Three motors stand round one axis in a robot's elbow, and each drives its own wheel on that axis. This pinion belongs to the middle wheel. All distances are from the motor's mounting face.

- Motor shaft: 19 mm diameter, 64 mm long, with a 6 mm key, an M6 thread in its end and a shoulder at 4 mm.
- Wheel: module 2, 60 teeth, 20°, centre distance 84 mm, teeth from 37 to 49 mm.
- The other two wheels, 124 mm across, turn on the same axis at 22 to 34 mm and at 52 to 64 mm. They leave 22 mm beside the motor shaft's axis.
- Torque 6.4 N m rated, 16 N m peak, reversing, at about 3,200 rpm in grease.
- 300 a year. It must not work loose.

The wheel and the centre distance call for 24 teeth, 52 mm over their tips. They run from 36 to 50 mm, 1 mm past the wheel on each side, and keep 2 mm from both neighbouring wheels.

To stay tight under reversing torque, the pinion is clamped along the shaft. Its hub starts at the shaft's shoulder, at 4 mm, and ends at 65 mm, 1 mm past the shaft. A washer and an M6 screw can then press on the hub. The keyway carries the torque. Outside the teeth the hub is 34 mm across, which clears the other wheels by 5 mm and leaves 4.3 mm of wall at the keyway's corners.

At peak the tooth force is 16 / 0.024 = 670 N, and the flanks bear about 600 MPa. Hence 16MnCr5: turned, broached, hobbed and case-hardened, with the bore ground last to run true.

CAD program (CadQuery, mm):

```python
"""Bend pinion."""

import math
import cadquery as cq

KEY_WIDTH, KEY_DEPTH = 6, 2.8  # DIN 6885: width, depth in the hub
SHAFT, SHAFT_LENGTH = 19, 64
MODULE, TEETH = 2, 24
BACKLASH = 0.12
PINION_SEAT = 4
MOTOR_WALL = 175
BEND_PLANE, WHEEL_WIDTH = 212, 12
PINION_END = SHAFT_LENGTH + 1
HUB = 17


def polar(r, angle):
    return r * math.cos(math.radians(angle)), r * math.sin(math.radians(angle))


def tooth_outline(plane):
    """Involute teeth of 20 degrees, with one tooth on the x axis."""
    pitch, pressure = MODULE * TEETH / 2, math.radians(20)
    base, root, tip = pitch * math.cos(pressure), pitch - 1.25 * MODULE, pitch + MODULE

    def half(r):
        angle = math.acos(min(base / r, 1))
        return math.degrees((math.pi * MODULE - 2 * BACKLASH) / 4 / pitch + math.tan(pressure) - pressure - math.tan(angle) + angle)

    step, low = 360 / TEETH, max(base, root + 0.3 * MODULE)
    foot = half(low) + 6 * MODULE / root
    for k in range(TEETH):
        rise, fall = (
            [polar(r, k * step + side * half(r)) for r in (low, (low + tip) / 2, tip)]
            for side in (-1, 1)
        )
        plane = plane.lineTo(*rise[0]) if k else plane.moveTo(*rise[0])
        plane = (
            plane.threePointArc(rise[1], rise[2])
            .lineTo(*fall[2])
            .threePointArc(fall[1], fall[0])
            .lineTo(*polar(root, k * step + foot))
            .lineTo(*polar(root, (k + 1) * step - foot))
        )
    return plane.close()


low = BEND_PLANE - 1 - MOTOR_WALL
high = low + WHEEL_WIDTH + 2

hub = (
    cq.Workplane("XY")
    .workplane(offset=PINION_SEAT)
    .circle(HUB)
    .extrude(PINION_END - PINION_SEAT)
    .faces("<Z or >Z")
    .edges()
    .chamfer(0.5)
)

teeth = tooth_outline(cq.Workplane("XY").workplane(offset=low)).extrude(high - low)

# Round the corners between the hub and the sides of the gear
pinion = (
    hub.union(teeth)
    .edges(cq.selectors.BoxSelector((-1, -1, low - 1), (1, 1, high + 1)))
    .fillet(1)
)

# Bore with its lead-ins
pinion = pinion.cut(cq.Workplane("XY").circle(SHAFT / 2).extrude(100))
pinion = pinion.faces("<Z").edges(cq.selectors.RadiusNthSelector(0)).chamfer(0.3)
pinion = pinion.faces(">Z").edges(cq.selectors.RadiusNthSelector(0)).chamfer(0.5)

keyway = cq.Workplane("XY").box(
    SHAFT / 2 + KEY_DEPTH, KEY_WIDTH + 0.02, 100, centered=(False, True, False)
)

result = pinion.cut(keyway)
```
